Air at up to 0.7 MPa drives this piston 3.6 mm each way in a 14 H7 cylinder, and its rod works two gripper levers through a bought cross roller, 3 x 5 mm with 0.3 mm chamfers at its ends. Measured rearward from the roller's centre in the forward position, the body's end face is at 14.1 mm and meets a 10 x 5 x 1 urethane washer on the rod; the piston may reach 30 mm. The levers' forks fill the space from 1.2 to 2.5 mm above and below the roller's middle, and one fork alone may take the full push. The rod enters from the rear through a 6 mm bore, past a fitted rubber seal that is 5.64 mm open. A 10.6 x 1.8 ring seals the cylinder, and a split magnet ring, 10.5 x 8 x 2, must work switches outside it. Make 1,500 a year.

A magnetic steel would short the magnet's field, so I use stainless 303. Rod, neck, head and all grooves are turned in one chucking, which keeps the rod in line with the head. The tongue is then milled and reamed.

The tongue is 2.2 mm thick, 0.1 mm clear of each fork. Full push on one fork, 1.75 mm off centre, loads the edge of the roller's seat to 108 / 6.3 mm² + 108 x 1.75 / 2.2 mm³ = 103 MPa.

The front end is 5.4 mm across, and the roller in it 5.55 mm over its chamfered corners, so both pass the open seal untouched. A 15° cone then rises to the 5.94 mm rod and spreads the rubber without cutting it.

The head is 13.9 mm across. Its groove has a 10.8 mm root, which leaves 1.6 mm for the 1.8 mm cord, a squeeze of about 10%. Washer and magnet snap into grooves on either side of a 1 mm collar. The piston ends at 26.2 mm.

CAD program (CadQuery, mm):

```python
"""Piston."""

from math import asin, degrees, radians, tan
import cadquery as cq

EDGE = 0.2
LEAD_IN = 0.3
PRESS = 0.02
PIVOT_X, PIVOT_Y = 7, 9.5
FINGER_STROKE = 4
NOSE_ARM = 8
SWING = degrees(asin(FINGER_STROKE / 2 / NOSE_ARM))
PISTON_STROKE = 2 * PIVOT_X * tan(radians(SWING))
ROLLER_Y = PIVOT_Y - PISTON_STROKE / 2
FLANGE_Y = 14.3
FLANGE_T = 2
BODY_L = FLANGE_Y + FLANGE_T
CYLINDER_BORE = 14  # the host's H7 bore
SPIGOT_L = 5.5
SPIGOT_END = BODY_L + SPIGOT_L
ROD_BORE = 6
ROLLER_D = 3
ROD_D = ROD_BORE - 0.06  # the bore's hard coat takes 0.025 of this play
TONGUE_D, TONGUE_T, TONGUE_TIP, TONGUE_ROOT = 5.4, 2.2, -3, 4  # tongue, shoulders and roller pass the rod seal without touching it
ROD_LEAD_ANGLE = 15  # ISO 3601-2 lead-in
ROD_START = TONGUE_ROOT + EDGE + (ROD_D - TONGUE_D) / 2 / tan(radians(ROD_LEAD_ANGLE))
ROLLER_HOLE_CHAMFER = 0.1  # the roller's own corner leads it in, so that its seat stays long
BUMPER_BORE = 5
BUMPER_T = 1
BUMPER_Y = SPIGOT_END - ROLLER_Y
COLLAR_Y, COLLAR_T = BUMPER_Y + BUMPER_T, 1
MAGNET_Y = COLLAR_Y + COLLAR_T
MAGNET_BORE = 8
MAGNET_T = 2
MAGNET_GROOVE, BUMPER_GROOVE = MAGNET_T + 0.15, BUMPER_T + 0.15
PISTON_NECK_D = 10.5
HEAD_D, HEAD_Y, HEAD_L = CYLINDER_BORE - 0.1, 22.1, 4.1
SEAL_ROOT = 10.8
SEAL_GROOVE = 2.3
SEAL_Y = HEAD_Y + HEAD_L / 2

section = [
    (0, TONGUE_TIP),
    (TONGUE_D / 2 - LEAD_IN, TONGUE_TIP),
    (TONGUE_D / 2, TONGUE_TIP + LEAD_IN),
    # The rod rises from the tongue on an unbroken cone, which opens the rod seal
    (TONGUE_D / 2, TONGUE_ROOT + EDGE),
    (ROD_D / 2, ROD_START),
    # Groove for the bumper
    (ROD_D / 2, COLLAR_Y - BUMPER_GROOVE),
    (BUMPER_BORE / 2, COLLAR_Y - BUMPER_GROOVE),
    (BUMPER_BORE / 2, COLLAR_Y),
    (PISTON_NECK_D / 2 - LEAD_IN, COLLAR_Y),
    (PISTON_NECK_D / 2, COLLAR_Y + LEAD_IN),
    # Groove for the magnet
    (PISTON_NECK_D / 2, MAGNET_Y),
    (MAGNET_BORE / 2, MAGNET_Y),
    (MAGNET_BORE / 2, MAGNET_Y + MAGNET_GROOVE),
    (PISTON_NECK_D / 2, MAGNET_Y + MAGNET_GROOVE),
    (PISTON_NECK_D / 2, HEAD_Y),
    (HEAD_D / 2 - LEAD_IN, HEAD_Y),
    (HEAD_D / 2, HEAD_Y + LEAD_IN),
    # Groove for the seal
    (HEAD_D / 2, SEAL_Y - SEAL_GROOVE / 2),
    (SEAL_ROOT / 2, SEAL_Y - SEAL_GROOVE / 2),
    (SEAL_ROOT / 2, SEAL_Y + SEAL_GROOVE / 2),
    (HEAD_D / 2, SEAL_Y + SEAL_GROOVE / 2),
    (HEAD_D / 2, HEAD_Y + HEAD_L - LEAD_IN),
    (HEAD_D / 2 - LEAD_IN, HEAD_Y + HEAD_L),
    (0, HEAD_Y + HEAD_L),
]
piston = cq.Workplane("XY").polyline(section).close().revolve(360, (0, 0, 0), (0, 1, 0))

# Tongue with the roller's hole
flat = (
    cq.Workplane("XY", origin=(0, TONGUE_TIP, TONGUE_T / 2))
    .box(ROD_BORE, TONGUE_ROOT - TONGUE_TIP, ROD_BORE, centered=(True, False, False))
)
piston = (
    piston.cut(flat)
    .cut(flat.mirror("XY"))
    .copyWorkplane(cq.Workplane("XY", origin=(0, 0, TONGUE_T / 2)))
    .cskHole(ROLLER_D - PRESS, ROLLER_D - PRESS + 2 * ROLLER_HOLE_CHAMFER, 90, depth=TONGUE_T)
)

result = piston
```
